This is the open-topped body of a six-legged walker, 20 a year, for dry rooms. Datum: centre of the underside; x through a corner of the hexagon, 100 mm across flats.

- Six servos, at 30° + 60°k: shaft down at radius 41.5. Case 12.2 radially, 22.8 along the wall, 15.9 up; shaft 6.1 from the clockwise end. Ears bear under the floor; 2 x 7 screws 8.6 clockwise and 19.2 anticlockwise of the shaft. The uncut lead leaves the clockwise end and returns down through the floor, plug (7.7 x 2.5) first.
- Board: underside z 4.6, screws (±22, ±17.5). Plug pairs, 5 x 7.7, pass at radius 33.3, every 60° from x.
- Cradle below: screws (-2.5, ±18). Battery openings: 18 x 36 at (10, 0.5), 26 x 24 at (6, 2).
- Lid at z 18.4: corner tabs 7.8 x 1.6, 7.25 deep; beads 45.35 out, square to each side, z 16.5, 15 clockwise of its middle.
- Switch necks 8 x 3.6, top z 19.9, 2.5 anticlockwise of the middles of the -30° and 90° sides.
- Each hip: 0.12 N m tipping.

Twenty trays can't carry a mould, so I print it in PLA, floor down. The ear seats then lie flat on the bed and every screw pilot stands upright.

The wall is 2.2 mm and the floor 2 mm. Two millimetres is too little thread for the ear screws, so blocks tied into the wall rise to 6.6 mm. A 7 mm screw through a 2.5 mm ear bites 4.5 mm.

A lead notch straight behind the servo would cut into the near pilot. The window is therefore shaped for a servo that goes up turned 11° and is then swung square. Its notch, 4.5 x 3 mm, lies beside the pilot.

Bosses lift the board 2.6 mm off the floor. Thicker posts at the corners hold the recesses for the lid's tabs.

Six upright fingers, 1.6 mm thick at the root, catch the lid's beads with 0.45 mm of bite. The wall stops them after 0.9 mm, so a careless pull can't bend them far. A notch in one rim takes a fingernail.

CAD program (CadQuery, mm):

```python
"""Tray."""

import math
import cadquery as cq

SERVO_L, SERVO_W = 22.8, 12.2
SERVO_NOSE = 6.1  # output axis to the nearer end
SERVO_MID = SERVO_NOSE - SERVO_L / 2
EAR_PITCH = 27.8
EAR_X = (SERVO_MID - EAR_PITCH / 2, SERVO_MID + EAR_PITCH / 2)
SERVO_GAP = 0.25  # a side, in the printed windows
PILOT_D = 1.6
LEAD_IN, LAYER = 0.4, 0.2
APOTHEM = 50
WALL, WALL_H, FLOOR = 2.2, 18.4, 2
TAB_W, TAB_H, TAB_T = 7.8, 7.4, 1.6
TAB_GAP = 0.15
LATCH_Y, LATCH_W, LATCH_T, LATCH_ROOM = -15, 7, (1.6, 1.2), 0.9  # six tapered fingers hold the lid; the wall shields and stops them
LATCH_Z = 17
LATCH_BARB = 0.8
LATCH_ANGLE = 55
LATCH_RAMP = 1.4
LATCH_BACK = APOTHEM - WALL - LATCH_ROOM
LATCH_CREST = LATCH_BACK - LATCH_T[1] - LATCH_BARB
LATCH_FALL = LATCH_BARB / math.tan(math.radians(LATCH_ANGLE))
PRY_SIDE, PRY = 30, (10, 1.2)  # a notch in the back wall's rim takes a nail to lift the lid
POST_T, POST_W = 3.4, 10  # the wall is thicker behind each tab
LID_H = 4.2
LID_T = 2.4
EAR_BLOCK_H, EAR_BLOCK_L, EAR_BLOCK_FROM = 6.6, 4.8, 39
FIT_PIVOT, FIT_TURN, LEAD_NOTCH = (1, SERVO_L - SERVO_NOSE), -11, (4.5, 3)  # from the hip axis
LEAD_SLOT_AT, LEAD_SLOT = (44.2, -23), (5, 8.6)  # passes a servo plug
PLUG_WINDOW, WINDOW_LEAD_IN = (5.8, 8.4), 0.3
PORT_WINDOW_AT, PORT_WINDOW = (10, 0.5), (18, 36)  # both battery ports, and the pack plug's way with its wires
GRIP_WINDOW_AT, GRIP_WINDOW = (6, 2), (26, 24)  # a fingertip on each side of that plug
BOSS_D = 5.4
HIP_R = 41.5
SIDES = [-90 + 60 * k for k in range(6)]
CORNERS = [60 * k for k in range(6)]
BOARD_Z = 4.6
BOARD_SCREWS = [(x, y) for x in (-22, 22) for y in (-17.5, 17.5)]
BOARD_REST = (8.5, -31)
HEADER_R = 33.3
SWITCH_AT, SWITCH_SIDES = (26.5, 2.5), (-30, 90)  # in a side's frame: the servo switch points at the back right wall, the logic switch at the back left
STEM_T = 3.6
NECK_W = 8
KNOB_PLAY = 0.3
KNOB_Z = WALL_H + LID_H - LID_T - KNOB_PLAY
CRADLE_SCREWS = [(-2.5, -18), (-2.5, 18)]


def turn(point, angle, pivot=(0, 0)):
    """A point turned about a pivot, in degrees."""
    c, s = math.cos(math.radians(angle)), math.sin(math.radians(angle))
    x, y = point[0] - pivot[0], point[1] - pivot[1]
    return (pivot[0] + x * c - y * s, pivot[1] + x * s + y * c)


def around(body, angles):
    """Copies of a body, turned about the tray's axis."""
    copies = cq.Workplane("XY")
    for angle in angles:
        copies = copies.add(body.rotate((0, 0, 0), (0, 0, 1), angle))
    return copies.combine()


def hexagon(apothem, height):
    return cq.Workplane("XY").polygon(6, 2 * apothem / math.cos(math.radians(30))).extrude(height)


def corner_patches(along, height):
    """Six patches, each reaching `along` from a corner of the body down both of its faces."""
    corner = APOTHEM / math.cos(math.radians(30))
    x, y = corner - along / 2, along * math.cos(math.radians(30))
    dx, dy = math.cos(math.radians(30)) * POST_T * 1.5, 0.5 * POST_T * 1.5
    patch = (
        cq.Workplane("XY")
        .polyline([(x - dx, dy - y), (x + dx, -y - dy), (x + dx, y + dy), (x - dx, y - dy)])
        .close()
        .extrude(height)
    )
    return around(patch, CORNERS)


def servo_window():
    """In a side's frame: the room that a hip servo sweeps from turned to square, with the notch for its lead."""
    half, near, far = SERVO_W / 2 + SERVO_GAP, -SERVO_NOSE - SERVO_GAP, FIT_PIVOT[1] + SERVO_GAP
    wide, deep = LEAD_NOTCH
    turned = [(-half, far), (-half, near), (-wide / 2, near - deep), (wide / 2, near - deep), (wide / 2, near), (half, near)]
    corners = [(half, near), (half, far), (FIT_PIVOT[0], far), *(turn(p, FIT_TURN, FIT_PIVOT) for p in turned)]
    return cq.Workplane("XY").polyline([(x + HIP_R, y) for x, y in corners]).close().extrude(EAR_BLOCK_H)


def rounded_window(at, size, radius):
    return cq.Workplane("XY").center(*at).rect(*size).extrude(EAR_BLOCK_H).edges("|Z").fillet(radius)


def port_window():
    grip = cq.Workplane("XY").center(*GRIP_WINDOW_AT).rect(*GRIP_WINDOW).extrude(EAR_BLOCK_H)
    return (
        cq.Workplane("XY")
        .center(*PORT_WINDOW_AT)
        .rect(*PORT_WINDOW)
        .extrude(EAR_BLOCK_H)
        .union(grip)
        .edges("|Z")
        .fillet(1)
    )


def knob_notch():
    """The way for a knob's neck, part in the tray and part in the lid, each with its lead-in."""
    half, top = NECK_W / 2 + KNOB_PLAY, KNOB_Z + KNOB_PLAY - WALL_H
    bottom = top - STEM_T - 2 * KNOB_PLAY
    right = [(half, bottom), (half, -LEAD_IN), (half + LEAD_IN, 0), (half, LEAD_IN), (half, top)]
    left = [(-x, y) for x, y in reversed(right)]
    return (
        cq.Workplane("YZ", origin=(APOTHEM, SWITCH_AT[1], WALL_H))
        .polyline(right + left)
        .close()
        .extrude(-WALL)
    )


posts = corner_patches(POST_W, WALL_H).cut(hexagon(APOTHEM - POST_T, WALL_H))
pocket = hexagon(APOTHEM - WALL, WALL_H).cut(posts).translate((0, 0, FLOOR))
tray = hexagon(APOTHEM, WALL_H).cut(pocket)

# recesses for the lid's tabs
recesses = corner_patches(TAB_W + TAB_GAP, TAB_H).cut(hexagon(APOTHEM - TAB_T - TAB_GAP, TAB_H))
tray = tray.cut(recesses.translate((0, 0, WALL_H - TAB_H)))

pry_notch = cq.Workplane("XY", origin=(APOTHEM, 0, WALL_H - PRY[1])).box(2 * WALL, *PRY, centered=(True, True, False))
tray = tray.cut(pry_notch.rotate((0, 0, 0), (0, 0, 1), PRY_SIDE))
tray = tray.cut(around(knob_notch(), SWITCH_SIDES))

# snap fingers, slack once the lid is home
face, tip = LATCH_CREST + LATCH_BARB, LATCH_Z + LATCH_RAMP
latch = (
    cq.Workplane("XZ", origin=(0, LATCH_Y, 0))
    .polyline([
        (LATCH_BACK, FLOOR), (LATCH_BACK, tip), (face, tip), (LATCH_CREST, LATCH_Z + LAYER), (LATCH_CREST, LATCH_Z),
        (face, LATCH_Z - LATCH_FALL), (LATCH_BACK - LATCH_T[0], FLOOR),
    ])
    .close()
    .extrude(LATCH_W / 2, both=True)
)
tray = tray.union(around(latch, SIDES))

# blocks for the ear screws, tied into the wall
ear_block = (
    cq.Workplane("XY", origin=((EAR_BLOCK_FROM + APOTHEM - WALL / 2) / 2, -SERVO_MID, FLOOR))
    .rect(APOTHEM - WALL / 2 - EAR_BLOCK_FROM, SERVO_L + 2 * (SERVO_GAP + EAR_BLOCK_L))
    .extrude(EAR_BLOCK_H - FLOOR)
)
tray = tray.union(around(ear_block, SIDES))

# the board lies on these bosses
bosses = (
    cq.Workplane("XY", origin=(0, 0, FLOOR))
    .pushPoints([*BOARD_SCREWS, *CRADLE_SCREWS, BOARD_REST])
    .circle(BOSS_D / 2)
    .extrude(BOARD_Z - FLOOR)
)
tray = tray.union(bosses)

tray = (
    tray.cut(around(servo_window(), SIDES))
    .cut(around(rounded_window(LEAD_SLOT_AT, LEAD_SLOT, 0.8), SIDES))
    .cut(around(rounded_window((HEADER_R, 0), PLUG_WINDOW, 0.5), CORNERS))
    .cut(port_window())
)
window_edges = [e for wire in tray.faces("<Z").val().innerWires() for e in wire.Edges()]
tray = tray.newObject(window_edges).chamfer(WINDOW_LEAD_IN)

# Pilots for the screws that come from below, then for the board's
ears = [turn((HIP_R, -x), side) for side in SIDES for x in EAR_X]
tray = (
    tray.copyWorkplane(cq.Workplane("YX"))
    .pushPoints([(y, x) for x, y in ears + CRADLE_SCREWS])
    .cskHole(PILOT_D, PILOT_D + 2 * LEAD_IN, 90, EAR_BLOCK_H)
)
tray = (
    tray.copyWorkplane(cq.Workplane("XY", origin=(0, 0, BOARD_Z)))
    .pushPoints(BOARD_SCREWS)
    .cskHole(PILOT_D, PILOT_D + LEAD_IN, 90, BOARD_Z)
)

result = tray
```
